- Hangs a safety lidar head down in the leading face of a mobile robot, so that it sees feet and low objects.
- Origin: the middle of the lidar's base, which faces up at z = 0. y points forward.
- Lidar: 60 x 60 mm base, 48 mm high, with a round head under it; 250 g, four M3 threads on a 40 mm square.
- Two upright steel stays behind it: inner faces at x = ±48, from y = -132 to -22. Each has upright slots, 5.5 wide and 9 long, at y = -112 and -42, centred on z = 18. The lidar is levelled in them.
- Front panel: inner face at y = -8.5. Its opening is 64 mm wide there and ends at z = 7. Below z = -50 it narrows to 52 mm, for the lidar's head.
- The stays are powder coated, and their screws can be reached only from outside the pair.
- Indoors, with jolts from floor joints. 50 a year.

The stays are the only support, and the lidar sits ahead of them through a narrow opening. So the part is a channel between the stays with a flat tongue running forward from its floor. It is laser cut from 3 mm 5052, bent twice and powder coated.

The channel is 95.4 mm wide, 0.3 mm short of each stay, to leave room for both coats and the bends. Its sides rise to z = 30 and stop at y = -30, behind the panel. Only the tongue passes through: 60 mm wide and 3 mm thick in an opening 64 mm wide and 7 mm high above the lidar.

Each side has two 6.4 mm holes for self-clinching M5 nuts, because no spanner reaches inside. The holes are 70 mm apart, so the 2 mm that a screw can move each way in its slot lets the lidar tip by about 3 degrees nose up. Nose down it stops at about 2 degrees, where its base, with 2 mm of room below, meets the step in the panel's opening.

CAD program (build123d, mm):

```python
"""Lidar bracket. A channel between the mast stays, with a tongue that roofs the low lidar; the origin is the middle of the lidar's base."""

from build123d import *

CLEAR = {3: 3.4, 4: 4.5, 5: 5.5, 6: 6.6, 8: 9, 12: 13}  # clearance holes
CLINCH_D = {5: 6.4, 6: 8.7}


def grid(dx, dy, x=0, y=0):
    """Four spots on a rectangle about x, y."""
    return [(x + i * dx / 2, y + j * dy / 2) for i in (1, -1) for j in (-1, 1)]


STAY_T = 3
STAY_X = 51
STAY_Y = 155
LIDAR_BODY = (60, 60, 48)
LIDAR_HOLES = grid(40, 40)
LIDAR_PLATE_T = 3
LOW_LIDAR_Y = 232
LIDAR_BRACKET_L = 94
LIDAR_BRACKET_H = 30
LIDAR_BRACKET_Z = 18
LIDAR_BRACKET_SCREW_Y = (-35, 35)
LIDAR_BRACKET_PLAY = 0.3  # to each stay, for both coats and the bends
LIDAR_BRACKET_X = STAY_X - STAY_T - LIDAR_BRACKET_PLAY
FACE = Plane.XZ  # upright plane of the channel's section: x across, y up, its normal backward, to -y
UP = (0, 0, 1)


def level(z):
    return Plane.XY.offset(z)


def rounded(plane, w, h, r=0, at=(0, 0)):
    """Sketch of a rectangle with round corners."""
    with BuildSketch(plane) as sketch:
        with Locations(at):
            RectangleRounded(w, h, r) if r else Rectangle(w, h)
    return sketch.sketch


def discs(plane, spots, d):
    with BuildSketch(plane) as sketch:
        with Locations(*spots):
            Circle(d / 2)
    return sketch.sketch


def outline(plane, points):
    """Sketch of a polygon; a third number rounds that corner."""
    with BuildSketch(plane) as sketch:
        with BuildLine():
            Polyline(*[p[:2] for p in points], close=True)
        make_face()
        for x, y, r in (p for p in points if len(p) == 3):
            fillet(sketch.vertices().sort_by_distance((x, y, 0))[0], r)
    return sketch.sketch


def bent(plane, points, t, r):
    """Section of sheet t thick with inside radius r. The points run along one face, and the metal lies to their left."""
    path = [Vector(*p) for p in points]
    ways = [(b - a).normalized() for a, b in zip(path, path[1:])]
    near, far = [], []
    for p, a, b in zip(path, [ways[0], *ways], [*ways, ways[-1]]):
        q = p + Vector(-a.Y - b.Y, a.X + b.X) * (t / (1 + a.dot(b)))
        turn = a.cross(b).Z
        radii = [(), ()] if abs(turn) < 1e-9 else [(r + t,), (r,)] if turn > 0 else [(r,), (r + t,)]
        near.append((p.X, p.Y, *radii[0]))
        far.append((q.X, q.Y, *radii[1]))
    return outline(plane, near + far[::-1])


def add_up(sketch, amount, way=UP):
    extrude(sketch, amount, dir=way)


def cut(sketch, amount, way=UP):
    extrude(sketch, amount, dir=way, mode=Mode.SUBTRACT)


def drill(plane, spots, d, depth):
    """Holes that go depth into the plane. A tapped hole is drawn at its major diameter."""
    cut(discs(plane, spots, d), depth, -plane.z_dir)


t, half, y = LIDAR_PLATE_T, LIDAR_BRACKET_X, STAY_Y - LOW_LIDAR_Y
path = [(-half, LIDAR_BRACKET_H), (-half, 0), (half, 0), (half, LIDAR_BRACKET_H)]
with BuildPart() as bracket:
    extrude(bent(FACE.offset(-y), path, t, t), LIDAR_BRACKET_L / 2, both=True)
    add_up(rounded(Plane.XY, LIDAR_BODY[0], LIDAR_BODY[1] / 2 - y, 6, (0, (LIDAR_BODY[1] / 2 + y) / 2)), t)
    drill(level(t), LIDAR_HOLES, CLEAR[3], t)
    drill(Plane.YZ.offset(half), [(y + dy, LIDAR_BRACKET_Z) for dy in LIDAR_BRACKET_SCREW_Y], CLINCH_D[5], 2 * half)

result = bracket.part
```
